- Front half of a 230 V fan heater: it lets air in at the bottom end and keeps fingers out.
- Datum: x from mid-width, y from the outlet end, z from the rail's face (mm).
- Base: rim 100 × 160 at z 32; two barbs at x ±43, y 12, undersides z 17.3; screw bosses at (±31.5, 151.5).
- Grille at the outlet: 73 wide, top at z 111.5. Its duct runs on inside, 77.1 wide at y 12.
- Inside: thermostat case 90 wide, y 98.5 to 122.5, top z 101. Fan bore 76, hub 40.
- Dial at (19.5, 107): 17.2 across, top face z 115.5, with a 19.6 shoulder below z 112.7. It must stay captive.
- Lens at (-27, 107): 7.6 across, its 10.5 flange topping out at z 111.3.
- Supply screws at x 0 and ±10, y 151.5, driven with the cover on.
- No opening of 12.5 or more. Room: 110 wide, z up to 139.
- 20,000 a year.

PC V0 is tough enough for snap tongues and insulates without an earth. It is injection moulded with an even 2.5 mm wall and 1° of draft on the sides.

The inlet end is a row of ribs at 10.5 mm pitch. The slots are 8.5 mm wide, and 10.3 mm at the outermost, below the 12.5 mm limit. Together they open more than 5,000 mm², against some 3,300 mm² in the fan's annulus, so the fan stays the narrower passage.

The dial's hole is an 18 mm throat under a funnel. It clears the 17.2 mm dial but not its 19.6 mm shoulder, so the dial cannot be pulled out. A collar inside holds the lens down by its flange.

A ledge over the terminals has three 7 mm holes for the screwdriver. A lip 1.1 mm thick and 2 mm high overlaps the seam. Two tongues with eyes hook the outlet end, so screws are needed only at the other.

The part in CadQuery (millimetres):

```python
"""Cover."""

from math import radians, tan
import cadquery as cq

WIDTH, LENGTH, SEAM, CROWN, ARCH_R = 100, 160, 32, 122.5, 160
WALL, EDGE_R, INNER_R, PLAY = 2.5, 1.2, 0.7, 0.2
WALL_R, THIN_WALL_R = 1.2, 1  # inside corners of the 2.5 and the 2 mm walls
BLEND_R = 0.5
DRAFT = 0.5
WALL_DRAFT = 1
LIP, LIP_H = 1.1, 2
WINDOW_W = 74
LINTEL = 112
NOTCH_Y = 4
LEDGE, BROW_Y, BROW_Z, SLOPE = 35, 127.5, 109.5, 18
RIBS, RIB_PITCH, RIB_T, RIB_Y, RIB_Z, RIB_FOOT, BAR_Y = 10, 10.5, 2, 136, 108.5, 36.5, 130.5
BAR_BACK = 123.5
LABEL_W, LABEL_Y, LABEL_H = 40, 147, 0.7
DIAL_X, LAMP_X, DIAL_Y, LAMP_HOLE = 19.5, -27, 107, 8
FUNNEL_D, FUNNEL_Z, FUNNEL_LAND, FUNNEL_ANGLE = 18, 115.5, 1.5, 30
CLEAR = 3.4
COVER_SCREWS = [(-31.5, 151.5), (31.5, 151.5)]
SNAP_X = 43
SNAP_Y = 12
SNAP_Z = 17
TONGUE = (6.8, 1.6)
EYE = 3.5
POLE_PITCH, SCREW_YS, TOWER_D = 10, (143.5, 151.5), 7
POLE_XS = (POLE_PITCH, 0, -POLE_PITCH)
LENS_Z = 110
FLANGE_D = 10.5
FLANGE_T = 1.3


def run(height, angle):
    return height * tan(radians(angle))


def grown(size, by):
    return size[0] + 2 * by, size[1] + 2 * by


def pair(x, y):
    return [(-x, y), (x, y)]


def pad(size, start, end, at=((0, 0),), draft=0, axis="z"):
    """Bosses or pockets along z or y, narrowing by their draft from start to end. size: a diameter or two sides."""
    way = end - start
    pads = cq.Workplane()
    for u, v in at:
        if axis == "z":
            plane = cq.Plane((u, v, start), (1, 0, 0), (0, 0, way))
        else:
            plane = cq.Plane((u, start, v), (1, 0, 0), (0, way, 0))
        outline = cq.Workplane(plane)
        outline = outline.rect(*size) if isinstance(size, tuple) else outline.circle(size / 2)
        pads = pads.union(outline.extrude(abs(way), taper=draft))
    return pads


def across(profile, width):
    """A (y, z) profile, extruded to a width about the middle."""
    return cq.Workplane("YZ", origin=(-width / 2, 0, 0)).polyline(profile).close().extrude(width)


def turned(profile, at=(0, 0)):
    """An (r, z) profile, revolved about an upright axis."""
    return cq.Workplane("XZ", origin=(*at, 0)).polyline(profile).close().revolve(360, (0, 0, 0), (0, 1, 0))


def arched(inset, inlet_end):
    """The cover's form, inset from its outside, with the given profile at the inlet end."""
    half, lean = WIDTH / 2 - inset, run(CROWN + 1 - SEAM, WALL_DRAFT)
    brow = [(BROW_Y - inset - run(CROWN + 1 - BROW_Z, SLOPE), CROWN + 1), (BROW_Y - inset, BROW_Z)]
    arch = cq.Workplane("XZ").center(0, CROWN - ARCH_R).circle(ARCH_R - inset).extrude(-LENGTH)
    return (
        cq.Workplane("XZ")
        .polyline([(-half, SEAM), (half, SEAM), (half - lean, CROWN + 1), (lean - half, CROWN + 1)])
        .close()
        .extrude(-LENGTH)
        .intersect(arch)
        .intersect(across([(inset, SEAM), (inset + lean, CROWN + 1), *brow, *inlet_end], 2 * WIDTH))
    )


def cover_room():
    back = [(0, SEAM), (BAR_BACK + run(CROWN - SEAM, DRAFT), SEAM), (BAR_BACK, CROWN), (0, CROWN)]
    return arched(WALL, [(BROW_Y - WALL, SEAM)]).intersect(across(back, WIDTH))


def roof_joint(x, y, reach):
    """Selects the edge between the roof and a collar that lies within reach of x, y."""
    return cq.selectors.BoxSelector(
        (x - reach, y - reach, FUNNEL_Z), (x + reach, y + reach, CROWN), boundingbox=True
    )


def is_web_joint(edge):
    """Whether an edge joins a web to the side wall or the roof."""
    c = edge.Center()
    return abs(c.y - SNAP_Y) < 2 and c.z > SEAM + 1 and (abs(c.x) > SNAP_X or c.z > BROW_Z)


dial, middle, collar = (DIAL_X, DIAL_Y), [(0, LENGTH / 2)], LENS_Z + FLANGE_T + 0.5
throat, flare, rim = FUNNEL_D / 2, run(CROWN - FUNNEL_Z, FUNNEL_ANGLE), FUNNEL_Z - FUNNEL_LAND

room = cover_room()
room = room.edges().filter(
    lambda edge: edge.Center().z > (SEAM + 1 if edge.Center().y < DIAL_Y else BROW_Z)
).fillet(WALL_R)
room = room.cut(turned([(0, rim), (throat + 1.6, rim), (throat + flare + 2.2, CROWN), (0, CROWN)], dial))
room = room.edges(roof_joint(*dial, throat + flare + 2.2)).fillet(WALL_R)
room = room.cut(pad(FLANGE_D + 0.5, CROWN, collar, [(LAMP_X, DIAL_Y)], DRAFT))  # holds the lens down
room = room.edges(roof_joint(LAMP_X, DIAL_Y, FLANGE_D / 2 + 1)).fillet(INNER_R)
web = grown((2 * TONGUE[0], TONGUE[1]), run(CROWN - SEAM, DRAFT))
room = room.cut(pad(web, CROWN, SEAM, pair(SNAP_X + TONGUE[0] / 2, SNAP_Y), DRAFT))  # webs beside the duct
room = room.edges().filter(is_web_joint).fillet(INNER_R)

cover = arched(0, [(RIB_Y, RIB_Z), (LENGTH - run(RIB_FOOT - SEAM, WALL_DRAFT), RIB_FOOT), (LENGTH, SEAM)])
cover = cover.edges().filter(
    lambda edge: edge.BoundingBox().zmax > LINTEL or round(edge.Center().y) == RIB_Y
).fillet(EDGE_R)
cover = cover.cut(room)

# Lip and snap tongues
cover = cover.union(pad(grown((WIDTH, LENGTH), LIP - WALL), SEAM, SEAM - LIP_H, middle))
cover = cover.cut(pad(grown((WIDTH, LENGTH), -WALL), SEAM, SEAM - LIP_H, middle))
cover = cover.union(pad(TONGUE, SEAM, SNAP_Z - WALL, pair(SNAP_X, SNAP_Y), DRAFT))
cover = cover.cut(pad((EYE, EYE), SNAP_Y - 1, SNAP_Y + 1, pair(SNAP_X, SNAP_Z + EYE / 2), axis="y"))

# Outlet window
cover = cover.cut(pad((WINDOW_W, LINTEL), 0, NOTCH_Y, [(0, LINTEL / 2)], axis="y").edges("|Y").fillet(1))

# Inlet slots; the outer two follow the side walls
side, mouth = WIDTH / 2 - RIB_T, BROW_Z + 0.8
top = side - run(mouth - LEDGE, WALL_DRAFT)
ribs = [(n - (RIBS - 3) / 2) * RIB_PITCH for n in range(RIBS - 2)]
lefts = [-side] + [x + RIB_T / 2 for x in ribs]
rights = [x - RIB_T / 2 for x in ribs] + [side]
slots = []
for left, right in zip(lefts, rights):
    corners = [(left, LEDGE), (right, LEDGE), (min(right, top), mouth), (max(left, -top), mouth)]
    slot = cq.Wire.makePolygon([cq.Vector(x, LENGTH, z) for x, z in corners], close=True)
    feet = [foot for foot in slot.Vertices() if foot.Z < LEDGE + 1 and abs(foot.X) > LABEL_W / 2]
    if feet:
        slot = slot.fillet(THIN_WALL_R, feet)  # roots of the long ribs
    slots.append(slot)
cover = cover.cut(
    cq.Workplane("XZ", origin=(0, LENGTH, 0))
    .newObject(slots)
    .toPending()
    .extrude(LENGTH - (BAR_BACK - 1), taper=DRAFT)
)
cover = cover.cut(pad((4 * RIB_PITCH, CROWN), LENGTH, BAR_Y, [(0, LEDGE + CROWN / 2)], DRAFT, axis="y"))
cover = cover.edges().filter(
    lambda edge: abs(edge.Center().y - BAR_Y) < 0.1 and edge.Length() > LEDGE
).fillet(BLEND_R)
cover = cover.union(pad((LABEL_W, 2 * LABEL_H), BAR_BACK + 1, LABEL_Y, [(0, LEDGE)], DRAFT, axis="y"))

# Funnel with its index notch, lamp hole, terminal and screw holes
cover = cover.cut(
    turned([(0, rim), (throat, rim), (throat, FUNNEL_Z), (throat + flare, CROWN), (0, CROWN)], dial)
)
notch = cq.Plane((DIAL_X, DIAL_Y - throat - 1, FUNNEL_Z + 2), (0, -1, 0), (0, 0, 1))
cover = cover.cut(cq.Workplane(notch).polygon(3, 2 * 1.3).extrude(3))
cover = cover.cut(pad(LAMP_HOLE + PLAY, collar, CROWN, [(LAMP_X, DIAL_Y)], DRAFT))
cover = cover.cut(pad(TOWER_D, SEAM, RIB_FOOT, [(x, SCREW_YS[1]) for x in POLE_XS], WALL_DRAFT))
cover = cover.cut(pad(CLEAR + 0.3, SEAM, RIB_FOOT, COVER_SCREWS, WALL_DRAFT))

result = cover
```
